A small servo has three case sections. This is the middle one, round the motor and the wiring. Datum: its lower end is z = 0, on the body's centre; x runs lengthwise.

- Outline 40.5 x 20, R1, to pass a 41 x 20.5 opening; height 19.4.
- Motor: 17 across, upright at x = -9.9, from below the case up to z = 14.6. In lasting work it gives off up to 2.9 W, which this part must carry away.
- A gear deck, 38.9 x 18.4, rests at z = 14.6 and is clamped from above. It and the upper cover's feet need an opening of 39.1 x 18.6, R1.6.
- The lower cover's lip, 39.15 x 18.65 and 0.9 high, enters from below.
- Four 2 mm screws pass through, at 35.7 x 15.2.
- A sensor 9.4 across, 16.6 over its ears in y, hangs at x = 10.1 with its wires.
- 20,000 a year.

Heat decides the material: aluminium 6063-T6 wraps the motor closely and spreads its heat to the outside. Everything below the deck has one constant section, so it is extruded and sawn to length.

The cradle is milled to 17.2, leaving 0.1 mm of air round the can. It is extruded 0.2 a side smaller, so the cut cleans up the whole bore. Towards the nearer end face the cradle opens into a slot that also passes both screws at that end. The other two screws run in 2.3 mm ports, slit open to the wiring room. That leaves two large hollows in the die and no thin pins.

The wiring room's outer walls are 1.3. The upper rebate, 4.8 deep, leaves 0.7 round the deck and a ledge under it. The lower one is 39.4 x 18.9 and 1 deep, so the lip never bottoms.

The part in CadQuery (millimetres):

```python
"""Middle case."""

import cadquery as cq

CASE_L, CASE_W, CASE_R = 40.5, 20, 1
BOTTOM_H = 7.2
MIDDLE_H = 19.4
MIDDLE_Z = BOTTOM_H
SCREW_DX, SCREW_DY = 35.7, 15.2  # between the case screws
REBATE_L, REBATE_W, REBATE_R = 39.1, 18.6, 1.6  # in the middle case, for the deck and the top cover's feet
LIP_REBATE_L = 39.4
LIP_REBATE_W = 18.9
# gears: module, teeth
MOTOR_PINION, WHEEL_1 = (0.3, 9), (0.3, 51)
PINION_3, OUTPUT_WHEEL = (0.5, 10), (0.5, 34)


def centres(pinion, wheel):
    return pinion[0] * (pinion[1] + wheel[1]) / 2


OUTPUT_X = 10.1
CENTRE_X = OUTPUT_X - centres(PINION_3, OUTPUT_WHEEL)  # gears 1 and 3
MOTOR_X = CENTRE_X - centres(MOTOR_PINION, WHEEL_1)
DECK_Z = 21.8
MIDDLE_WALL, CRADLE_D, CRADLE_WALL, CRADLE_MOUTH = 1.3, 17.2, 1.2, 12.4
CRADLE_STOCK = 0.2  # a side, milled out in one holding with the deck's rebate
PORT_D, PORT_BOSS_R, PORT_SLIT, PROFILE_R = 2.3, 2.3, 1.3, 0.4
LOWER_REBATE = 1


def rounded_block(length, width, radius, z=0):
    return (
        cq.Workplane("XY", origin=(0, 0, z))
        .box(length, width, MIDDLE_H, centered=(True, True, False))
        .edges("|Z")
        .fillet(radius)
    )


def cylinder(x, radius):
    return cq.Workplane("XY", origin=(x, 0, 0)).circle(radius).extrude(MIDDLE_H)


def middle_section():
    """The extruded section: a cradle round the motor, a room for the electronics and four open screw ports."""
    ports = [(SCREW_DX / 2, side * SCREW_DY / 2) for side in (-1, 1)]
    room = (
        cq.Workplane("XY", origin=(MOTOR_X, 0, 0))
        .box(CASE_L / 2 - MIDDLE_WALL - MOTOR_X, CASE_W - 2 * MIDDLE_WALL, MIDDLE_H, centered=(False, True, False))
        .cut(cylinder(MOTOR_X, CRADLE_D / 2 + CRADLE_WALL))
        .cut(cq.Workplane("XY").pushPoints(ports).circle(PORT_BOSS_R).extrude(MIDDLE_H))
        .edges("|Z")
        .filter(lambda e: abs(e.Center().y) > 1)
        .fillet(PROFILE_R)
    )
    for side, (x, y) in zip((-1, 1), ports):
        slit = (
            cq.Workplane("XY")
            .box(2 * PORT_BOSS_R, PORT_SLIT, MIDDLE_H, centered=(False, True, False))
            .rotate((0, 0, 0), (0, 0, 1), 180 + side * 45)
            .translate((x, y, 0))
        )
        port = cq.Workplane("XY").center(x, y).circle(PORT_D / 2).extrude(MIDDLE_H)
        room = room.union(port.union(slit))

    mouth = cq.Workplane("XY", origin=(-SCREW_DX / 2, 0, 0)).box(
        MOTOR_X + SCREW_DX / 2, CRADLE_MOUTH, MIDDLE_H, centered=(False, True, False)
    )
    slot = (
        cq.Workplane("XY", origin=(-SCREW_DX / 2, 0, 0))
        .slot2D(SCREW_DY + PORT_D, PORT_D, 90)
        .extrude(MIDDLE_H)
    )
    return (
        rounded_block(CASE_L, CASE_W, CASE_R)
        .cut(room)
        .cut(cylinder(MOTOR_X, CRADLE_D / 2 - CRADLE_STOCK))
        .cut(mouth)
        .cut(slot)
        .edges("|Z")
        .filter(lambda e: abs(abs(e.Center().y) - CRADLE_MOUTH / 2) < 0.01 and e.Center().x < MOTOR_X)
        .fillet(PROFILE_R)
    )


case = middle_section().cut(cylinder(MOTOR_X, CRADLE_D / 2))
# for the bottom cover's lip
case = case.cut(rounded_block(LIP_REBATE_L, LIP_REBATE_W, REBATE_R, LOWER_REBATE - MIDDLE_H))
# for the deck
case = case.cut(rounded_block(REBATE_L, REBATE_W, REBATE_R, DECK_Z - MIDDLE_Z))

result = case
```
